Two coil sides, often of different phases, lie one above the other in each slot of a 200 V motor's stator. This piece keeps them apart. Radii are from the motor's axis.

The slot is already lined with film. Inside the liner it is 5.65 mm wide at radius 61.55 and narrows by 0.175 mm for each millimetre toward the axis. The two coil sides meet near radius 61.4 and can give up 0.3 mm there. The outer coil side goes in first, then this piece from the end, then the inner coil side is pressed on top, wire by wire. No wire may slip past the edges.

The stack is 70 mm long and its liner stands out 2 mm at each end. Everything is varnished afterwards and must suit class F insulation. With 36 slots a motor, we use 108,000 a year.

A flat strip would let single wires slip past its edges as the second coil side is pressed in. I therefore make it a U whose legs lie against the liner and point toward the slot's mouth. The wires coming in press the legs outward, which closes the path.

- Film: polyester (PET) as a class F laminate, 0.25 mm thick, within the 0.3 that the coils can spare.
- Depth: 3.5 mm over back and legs, enough lap to hold while the wires are worked in.
- Width: the back fills the lined slot, and the legs follow its taper.
- Creases: 0.5 mm inside radius, made hot so that the laminate does not crack.
- Length: 74 mm, level with the liner, so the coils stay parted for 2 mm beyond the steel.

At 108,000 a year it is blanked on a steel-rule die and creased over a form.

The part in CadQuery (millimetres):

```python
"""Slot separator."""

import math
import cadquery as cq

SHEETS = 140
SHEET_T = 0.5
STACK_L = SHEETS * SHEET_T
SLOTS = 36
TOOTH_W = 4.6
LINER_T = 0.25
LINER_PROUD = 2
SEPARATOR_T = 0.25
LAP = 3.5
CREASE_R = 0.5
SLOT_MIDDLE = 61.3  # where the separator parts the slot into two layers of the same area
SLOT_HALF_ANGLE = 180 / SLOTS
LINER_L = STACK_L + 2 * LINER_PROUD
SEPARATOR = (SLOT_MIDDLE + SEPARATOR_T, -1, SEPARATOR_T)


def slot_half_width(r, inset=0):
    """Teeth have parallel sides, so the slot widens outward."""
    a = math.radians(SLOT_HALF_ANGLE)
    return r * math.tan(a) - (TOOTH_W / 2 + inset) / math.cos(a)


def lined_slot(back, tip, inset, radius):
    """The slot between two radii, inset from its flanks, with round corners at the back."""
    corners = [(r, side * slot_half_width(r, inset)) for r, side in ((back, 1), (back, -1), (tip, -1), (tip, 1))]
    return (
        cq.Sketch()
        .polygon(corners + corners[:1])
        .vertices(">X" if back > tip else "<X")
        .fillet(radius)
        .reset()
    )


def slot_cap(back, way, film):
    """A U of film across the slot, whose legs lie on the liner's flanks."""
    outside = lined_slot(back, back + way * LAP, LINER_T, CREASE_R + film)
    inside = lined_slot(back + way * film, back + way * (LAP + 1), LINER_T + film, CREASE_R)
    room = cq.Workplane("XY").placeSketch(inside).extrude(LINER_L / 2, both=True)
    return cq.Workplane("XY").placeSketch(outside).extrude(LINER_L / 2, both=True).cut(room)


result = slot_cap(*SEPARATOR)
```
